Along the front of a robot's catwalk runs a kerb that stops feet and dropped tools. It is built from two equal rows, one on top of the other, and must rise at least 65 mm above the mesh. The lower row stands on the arms, level with the underside of the 7 mm mesh. The deck is eight mesh panels of 1,060 mm. From its middle, the arms stand at 0, 1,000, 2,000, 2,800 and 4,200 mm to either side. The mesh's front edge is welded to the kerb, and a fitter may step on it with 1,000 N. No piece may be longer than 6 m. Design the length from which both rows are made, 600 a year.

The deck is 8 × 1,060 = 8,480 mm long, too much for one piece. Half of it, 4,240 mm, covers four panels, and the joint then falls on the middle arm, where it is supported. One length used four times makes both rows.

Square tube 40 × 40 × 3 mm gives 80 mm in two rows, or 73 mm above the mesh. The widest gap between arms is 1,400 mm. There 1,000 N gives 350 N m, and one tube alone would see 350,000 / 4,660 = 75 MPa.

The flat back gives the mesh a straight edge to be welded to. The tube is S235, like the weldment around it, sawn square at both ends with no holes. The open outer ends take standard plugs.

CAD program (CadQuery, mm):

```python
"""Catwalk kerb."""

import cadquery as cq

# A hollow section to EN 10210.
w, h, wall, r = 40, 40, 3, 6

MESH_LENGTH = 1060
KERB_LENGTH = 4 * MESH_LENGTH

bore = (
    cq.Workplane("XY")
    .box(w - 2 * wall, h - 2 * wall, KERB_LENGTH)
    .edges("|Z")
    .fillet(r - wall)
)

result = (
    cq.Workplane("XY")
    .box(w, h, KERB_LENGTH)
    .edges("|Z")
    .fillet(r)
    .cut(bore)
)
```
